The thumb of a prosthetic hand needs a gripping surface, bonded on a printed nylon core. With a like surface on the finger opposite, it must hold 1 kg while the two press together with 8 N.

Here is the core, from the thumb's outer joint at (y, z) = (0, 0), with z to the tip and −y the gripping side. At z 5.6 it is 10.4 mm wide and spans y −8.2 to 6. At z 20 it is 10 wide, y −6.8 to 5.9. At z 24 it is 9.6 wide, y −4.8 to 5.6. It ends at z 26.5, 8.4 wide, y −1.2 to 4.8. Its long corners are rounded by 1.5 mm at z 5.6 and by 1.8 mm from z 20 on. The 5.3 mm bore of the thumb's return spring is open at this end; the spring's plunger comes up to z 24.3 and must stay free of glue. Behind z 5.6 the joint's tongue must stay bare. A 3 mm link swings in the mid-plane on the gripping side and needs a free way up to z 7.8.

Grip force peaks at 17 N. Skin grease, sweat and dust are daily fare. Quantity: 100 a year.

Holding 1 kg with 8 N on two faces needs a friction of 9.8 / (2 × 8) = 0.61. Soft rubber gives about 0.7, which hard nylon would not. NBR also stands skin grease. But 0.7 is for clean, dry faces: grease or sweat can take it below 0.61, and 1 kg then slips at 8 N. The wearer must be told to wipe the tips, and to grip harder when in doubt: at 17 N, 9.8 / (2 × 17) = 0.29 is enough.

It is pressed between one cavity and a mandrel shaped like the core, and stripped off the mandrel while it stretches. A simple two-part mould is worth making even for 100 a year, since the inside then fits the core for bonding.

The skin is 1.7 to 2.6 mm thick: enough to give round an edge, yet backed by the core so that the pad doesn't roll under load. Only over the open bore in the core's end is it unbacked; there it lies 1.9 mm clear of the plunger. Glue goes thinly on the core's sides and not on its end, so that the skin pushes it away from the bore as it slides on. Outside it is 13.8 mm wide and ends at z 29.0. The gripping side runs into the end in a large 10.5 mm radius, so the pad keeps contact as the thumb's angle changes. The long edges are rounded by 3.2 mm. A slot 3.8 mm wide, up to z 7.8, leaves the link 0.4 mm a side.

CAD program (CadQuery, mm):

```python
"""Thumb tip."""

import cadquery as cq

THUMB_LINK_EYE = (-6.2, 4.6)
LINK_EYE_R = 1.8
OUTER_TONGUE_W = 10.4
OUTER_SLOT = 3.8
OUTER_SLOT_BACK = -2.7
THUMB_W, THUMB_R, THUMB_SHOULDER = 13.8, 3.2, 5.6
THUMB_PAD = [(8.2, THUMB_SHOULDER), (7.9, 29.5, 4), (-7.7, 27.7, 10.5), (-10.8, THUMB_SHOULDER)]
THUMB_CORE = [(THUMB_SHOULDER, OUTER_TONGUE_W, -8.2, 6, 1.5), (20, 10, -6.8, 5.9, 1.8), (24, 9.6, -4.8, 5.6, 1.8), (26.5, 8.4, -1.2, 4.8, 1.8)]


def link_slot(eye):
    """Cuts the slot that the coupling link swings in."""
    top = eye[1] + LINK_EYE_R + 1.4
    return (
        cq.Workplane("XY")
        .box(OUTER_SLOT, 12, top + 12, centered=(True, False, False))
        .translate((0, OUTER_SLOT_BACK - 12, -12))
        .edges("|Y and >Z")
        .fillet(OUTER_SLOT / 2 - 0.05)
    )


def finger_section(z, width, fore, back, r):
    return (
        cq.Sketch()
        .rect(width, back - fore)
        .vertices()
        .fillet(r)
        .moved(cq.Location((0, (fore + back) / 2, z)))
    )


def tapered(rows):
    return cq.Workplane("XY").placeSketch(*[finger_section(*row) for row in rows]).loft(ruled=True)


tip = cq.Workplane("YZ").polyline([p[:2] for p in THUMB_PAD]).close().extrude(THUMB_W / 2, both=True)
for y, z, r in THUMB_PAD[1:3]:
    tip = tip.edges(cq.selectors.NearestToPointSelector((0, y, z))).fillet(r)
tip = tip.faces("<X or >X").edges("not <Z").fillet(THUMB_R)

result = tip.cut(tapered(THUMB_CORE)).cut(link_slot(THUMB_LINK_EYE))
```
